Each digit of a pneumatic glove has a chain of bellows, fed from the wrist. This part brings the air in and passes the chain's thrust to a holder sewn on the glove. All distances are from the holder's centre along the chain's axis, positive toward the fingertip.

- Holder: 4.6 mm long, bore 12.8 mm, outside 19.4 mm. It is open at one side through a springy throat of 11.8 mm, by which the finished chain goes in.
- Bellows neck: soft PVC, bore 11.4 mm, from 3.8 to 6.9 mm.
- Supply: silicone tube 5 x 3 mm, arriving from behind on the axis.
- Air from -60 to +110 kPa. The chain pushes back with 23 N and, under vacuum, pulls forward with 13 N.
- 150,000 a year, five in each glove.

Thrust acts both ways, so the part has a flange on each side of the holder. They are 15.2 mm across and 1.4 mm thick, and stand 4.8 mm apart for the 4.6 mm holder. The front one takes the 23 N push, the rear one the 13 N pull. Between them the body is 12.6 mm, which snaps through the throat and turns freely in the bore.

In front, a spigot of 11.5 mm stretches the soft neck by 0.1 mm, ready for solvent bonding. It is as long as the neck, 3.1 mm, with a tapered lead-in. Behind, the body tapers to a tail 6 mm long with a 3.9 mm barb for the 3 mm tube.

ABS bonds with solvent and is stiff enough for the flanges. The part is injection moulded and parted along its axis, which frees flanges and barb. The passage widens all the way from 1.4 mm in the tail to 9.2 mm at the front, so a single core draws out.

CAD program (build123d, mm):

```python
"""Inlet connector. X points to the fingertip; the centre of the holder, here called the hook, is at x = -3.4."""

import functools
from collections import namedtuple
from build123d import *

PLAY = 0.2  # between moulded pieces that slip together
TUBE_D = 5
Barb = namedtuple("Barb", "shank crest bore long steps")
SMALL_BARB = Barb(3.6, 3.9, 1.4, 6, 1)
NECK_D, NECK_BORE, NECK_L = 12.6, 11.4, 3.1  # both necks are sized inside after blowing
SPIGOT_D, SPIGOT_BORE = NECK_BORE + 0.1, 9  # the soft necks are stretched on and solvent-bonded
SEAT_W = 7
END_HOOK_W = 4.6
INLET_L = 14
FLANGE_D = 15.2
FLANGE_T = 1.4
FLANGE_DRAFT = 0.1
ROOT_HOOK_X = SEAT_W / 2 - NECK_L - FLANGE_T - (END_HOOK_W + PLAY) / 2  # behind the first neck


def outline(points, plane=Plane.XY):
    """A closed sketch through (x, y) or (x, y, corner radius)."""
    with BuildSketch(plane) as sketch:
        Polygon(*[p[:2] for p in points], align=None)
        for x, y, radius in (p for p in points if len(p) > 2):
            fillet(sketch.vertices().sort_by_distance((x, y, 0))[0], radius)
    return sketch.sketch


@functools.cache
def barb(size):
    """A solid hose tail along X from the origin."""
    with BuildPart() as tail:
        tooth = 0.55 * size.long / size.steps
        teeth = [(size.long - k * tooth, d / 2) for k in range(size.steps, 0, -1) for d in (size.shank, size.crest)]
        revolve(outline([(-0.5, 0), (-0.5, size.shank / 2), *teeth, (size.long, size.shank / 2 - 0.1), (size.long, 0)]), Axis.X)
    return tail.part


def spigot(sign=1):
    """Profile of a spigot under a neck, from its shoulder to its lead-in."""
    rows = [(NECK_L, SPIGOT_D + 0.04), (0.5, SPIGOT_D - 0.04), (0, SPIGOT_D - 0.6), (0, SPIGOT_BORE + 0.2)]  # from the tip, diameter
    return [(sign * (SEAT_W / 2 - back), d / 2) for back, d in rows]


INLET_GROOVE = [ROOT_HOOK_X + side * (END_HOOK_W + PLAY) / 2 for side in (-1, 1)]


def inlet_passage(past=0):
    return outline([(SEAT_W / 2 + past, 0), (SEAT_W / 2 + past, SPIGOT_BORE / 2 + 0.1 + past / 60), (INLET_GROOVE[0], SPIGOT_BORE / 2),
                    (1 - INLET_L, SMALL_BARB.bore / 2 + 0.1),
                    (-INLET_L - SMALL_BARB.long - past, SMALL_BARB.bore / 2), (-INLET_L - SMALL_BARB.long - past, 0)])


def flange(start):
    """Profile of a flange beside a hook, from start along X."""
    end, body, rim = start + FLANGE_T, NECK_D / 2, FLANGE_D / 2
    return [(start, body), (start + FLANGE_DRAFT, rim), (end - FLANGE_DRAFT, rim), (end, body)]


rear, front = INLET_GROOVE
with BuildPart() as inlet:
    revolve(outline([(-INLET_L, 0), (-INLET_L, TUBE_D / 2), *flange(rear - FLANGE_T), *flange(front), *spigot()[:-1], (SEAT_W / 2, 0)]), Axis.X)
    with Locations(Pos(-INLET_L, 0, 0) * Rot(0, 0, 180)):
        add(barb(SMALL_BARB))
    revolve(inlet_passage(), Axis.X, mode=Mode.SUBTRACT)

result = inlet.part
```
